Two of these carry a plastic liquid tank under a drone's hub plate, 48 mm ahead of and behind its middle; the underside of the plate, on the tank's centreline, is the datum. The tank is 208 mm wide, with lower edges rounded at 20 mm, and its bottom lies 136 mm down on a foam liner, 18 mm wide and squeezed to 4 mm; M3 screws go up into the plate 118 mm to each side. Battery carriers stand 109 mm out on both sides, from 65 mm below the plate downward. At full thrust each support takes about 85 N, outdoors and in spray, and 120 a year are needed.

A U-shaped strip holds the tank from below and takes little of the narrow room beside it. I cut it from 1.5 mm 5052-H32, which bends well and resists the spray, make it 20 mm wide to back the liner, and anodise it.

Inside, the U is 212 mm wide, 2 mm clear of the tank on each side for moulding tolerance. Its outside is at 107.5 mm, just within the battery carriers. The floor lies 140 mm below the plate, which leaves the liner its 4 mm. The lower corners are rolled to 20 mm so that the liner can follow the tank round them.

The ears turn outward above the carriers and end at 125 mm. Their 4 mm holes let M3 screws find their threads despite bending errors. Each leg carries 42 N, 11 mm from its screw; on the 16 mm of width left at the hole that bends the ear to 77 MPa, two fifths of yield.

CAD program (CadQuery, mm):

```python
"""Tank strap. A U with two ears; z = 0 is the face that the liner lies on."""

import cadquery as cq

SLOP_HOLE, TAB_CORNER = 4, 4  # M3 holes and free corners in bent sheet
HUB_Z = 340  # middle of the gap between the plates
HUB_GAP = 40
PLATE_T = 1.5
LOWER_Z = HUB_Z - HUB_GAP / 2 - PLATE_T  # underside of the lower plate, which the ears are screwed to
TANK_W = 208
TANK_H = 108
TANK_TOP = 290.5
TANK_Z = TANK_TOP - TANK_H
TANK_BILGE = 20
STRAP_W = 20
STRAP_T = 1.5
STRAP_R = 2
STRAP_BOLT_X = 118
STRAP_END = 7
STRAP_PLAY = 2
STRAP_LINER_ROOM = 4
SIDES = (-1, 1)
STRAP_Z = TANK_Z - STRAP_LINER_ROOM
STRAP_HALF, STRAP_H, STRAP_BILGE = TANK_W / 2 + STRAP_PLAY, LOWER_Z - STRAP_Z, TANK_BILGE

t, end = STRAP_T, STRAP_BOLT_X + STRAP_END
bend_x, bend_z = STRAP_HALF + t + STRAP_R, STRAP_H - t - STRAP_R  # centre of the bend at the ear

strap = (
    cq.Workplane("XZ")
    .moveTo(0, -t)
    .lineTo(STRAP_HALF - STRAP_BILGE, -t)
    .tangentArcPoint((STRAP_HALF + t, STRAP_BILGE), relative=False)
    .lineTo(STRAP_HALF + t, bend_z)
    .tangentArcPoint((bend_x, STRAP_H - t), relative=False)
    .lineTo(end, STRAP_H - t)
    .lineTo(end, STRAP_H)
    .lineTo(bend_x, STRAP_H)
    .tangentArcPoint((STRAP_HALF, bend_z), relative=False)
    .lineTo(STRAP_HALF, STRAP_BILGE)
    .tangentArcPoint((STRAP_HALF - STRAP_BILGE, 0), relative=False)
    .lineTo(0, 0)
    .close()
    .extrude(STRAP_W / 2, both=True)
    .mirror("YZ", union=True)
)
strap = strap.edges("|Z").edges("<X or >X").fillet(TAB_CORNER)

result = (
    strap.copyWorkplane(cq.Workplane("XY", origin=(0, 0, STRAP_H)))
    .pushPoints([(s * STRAP_BOLT_X, 0) for s in SIDES])
    .hole(SLOP_HOLE)
)
```
